- Sliding quick-release rail that carries a camera or phone holder, up to 3 kg, on a tripod head.
- Datum: centre of the underside.
- Clamp: 39.5 mm long, for the standard 38 mm, 45 degree dovetail. The rail rests on its flat floor.
- Needs 60 mm of slide. Two M2.5 × 5 cap screws, heads 4.5 × 2.5 mm, hang under the rail as stops. They run in floor reliefs 9 mm wide that begin 9 mm from the clamp's centre.
- Camera screw: head 12 × 3.5 mm, neck 4.6 mm thick and 5.2 mm long, then 1/4-20 thread. It must stay captive, move along the rail, and keep its head above the clamp's floor.
- Eight rubber pads with rounded ends, 19.5 × 10 × 1.4 mm plus 0.4 mm of texture, must stand proud but not peel off sideways.
- No longer than 110 mm. Outdoor use.
- 5,000 a year.

Stops at ±45.5 mm meet the reliefs' ends after 34.25 mm each way, 68.5 mm in all. That makes the rail 100 mm long. It is 38 mm wide and 9 mm thick, milled from 6061-T6 flat bar and anodised.

A recess 79 × 19 mm and 4.5 mm deep hides the screw's head, with 1 mm to spare. It leaves a 4.5 mm web, shorter than the screw's neck, so the thread stands clear above it. The slots are 5.2 mm wide: the neck slides, but the 1/4 inch thread can't drop out. Three tapped 1/4-20 entries let the screw in.

One slot 36.6 mm long runs along the middle, and four short ones lie across the rail. The two nearer the middle have an entry each, and so give the screw other positions.

The pads sit in pockets 1 mm deep, whose walls take the side load. The stops' tapped holes are blind and end 1 mm under the end pads' pockets. Corners are rounded 5 mm.

The part in FreeCAD (millimetres):

```python
"""Rail. A 38 mm, 45 degree Arca-type dovetail."""

from math import radians, tan
import FreeCAD as App
import Part
from FreeCAD import Vector

PITCH = {2.5: 0.45, 3: 0.5, 5: 0.8, 6: 1}  # metric coarse
QUARTER = 6.35
SMALL_SCREW = 2.5
EDGE = 0.3
RAIL_L, RAIL_W, RAIL_T, RAIL_ROUND, RAIL_CHAMFER = 100, 38, 9, 5, 0.4
DOVETAIL_LAND, DOVETAIL_H = 0.7, 3
SLOT_W, SLOT_X, CROSS_X, CROSS_Y = 5.2, 15.7, (24.2, 32.4), 2.7
SLOTS = [(0, 2 * SLOT_X + SLOT_W, SLOT_W)] + [(side * x, SLOT_W, 2 * CROSS_Y + SLOT_W) for x in CROSS_X for side in (-1, 1)]
ENTRY_X = 17.4
ENTRIES = [(-ENTRY_X, 0), (CROSS_X[0], CROSS_Y), (-CROSS_X[0], -CROSS_Y)]  # 1/4-20, to let a necked screw into a slot
RECESS_L, RECESS_W, RECESS_H, RECESS_ROUND = 79, 19, 4.5, 6.5
STOP_X = 45.5
STOP_HOLE_L = 6.4
PAD_L = 19.5
PAD_W = 10
PAD_POCKET = 1
PAD_X, PAD_STEP, PAD_Y, END_PAD = 38, 28.5, 12.2, (42.75, 7.5)
PADS = [(side * x, side * y, turn) for side in (1, -1)
        for x, y, turn in [(*END_PAD, 90)] + [(PAD_X - k * PAD_STEP, -PAD_Y, 0) for k in range(3)]]


def tapped(d, depth):
    """The room of a blind tapped hole, up from z = 0."""
    r = (d - PITCH[d]) / 2
    tip = Part.makeCone(r, 0, r / tan(radians(59)), Vector(0, 0, depth))
    return Part.makeCylinder(d / 2, depth).fuse(tip)


def rounded_box(length, width, height, radius):
    """A box centred on the z axis, up from z = 0, with round upright edges."""
    box = Part.makeBox(length, width, height, Vector(-length / 2, -width / 2, 0))
    return box.makeFillet(radius, [e for e in box.Edges if e.BoundBox.ZLength > height / 2])


def round_slot(length, width, height, turn, position):
    """A round-ended slot, up from its position, turned about z."""
    a, r = (length - width) / 2, width / 2
    outline = Part.Wire([
        Part.LineSegment(Vector(-a, -r, 0), Vector(a, -r, 0)).toShape(),
        Part.Arc(Vector(a, -r, 0), Vector(a + r, 0, 0), Vector(a, r, 0)).toShape(),
        Part.LineSegment(Vector(a, r, 0), Vector(-a, r, 0)).toShape(),
        Part.Arc(Vector(-a, r, 0), Vector(-a - r, 0, 0), Vector(-a, -r, 0)).toShape(),
    ])
    solid = Part.Face(outline).extrude(Vector(0, 0, height))
    solid.Placement = App.Placement(position, App.Rotation(Vector(0, 0, 1), turn))
    return solid


side, roof = RAIL_W / 2, DOVETAIL_LAND + DOVETAIL_H
rail = rounded_box(RAIL_L, RAIL_W, RAIL_T, RAIL_ROUND)
rail = rail.makeChamfer(RAIL_CHAMFER, [e for e in rail.Edges if e.CenterOfMass.z > RAIL_T - 0.1])

for x, length, width in SLOTS:
    slot = round_slot(max(length, width), SLOT_W, RAIL_T, 90 if width > length else 0, Vector(x, 0, 0))
    rail = rail.cut(slot)
slot_rims = []
for edge in rail.Edges:
    c = edge.CenterOfMass
    if c.z > RAIL_T - 0.1 and abs(c.x) < RECESS_L / 2 and abs(c.y) < RECESS_W / 2:
        slot_rims.append(edge)
rail = rail.makeChamfer(EDGE, slot_rims)

dovetail = Part.Face(Part.makePolygon([
    Vector(-RAIL_L, side, DOVETAIL_LAND),
    Vector(-RAIL_L, side, roof),
    Vector(-RAIL_L, side - DOVETAIL_H, roof),
    Vector(-RAIL_L, side, DOVETAIL_LAND),
])).extrude(Vector(2 * RAIL_L, 0, 0))
rail = rail.cut(dovetail).cut(dovetail.mirror(Vector(0, 0, 0), Vector(0, 1, 0)))

recess = rounded_box(RECESS_L, RECESS_W, RECESS_H, RECESS_ROUND)
rail = rail.cut(recess)

for x, y, turn in PADS:
    pad = round_slot(PAD_L, PAD_W, PAD_POCKET, turn, Vector(x, y, RAIL_T - PAD_POCKET))
    rail = rail.cut(pad)

for x, y in ENTRIES:
    rail = rail.cut(Part.makeCylinder(QUARTER / 2, RAIL_T, Vector(x, y, 0)))

for x in (-STOP_X, STOP_X):
    rail = rail.cut(tapped(SMALL_SCREW, STOP_HOLE_L).translated(Vector(x, 0, 0)))

result = rail.removeSplitter()
Part.show(result)
```
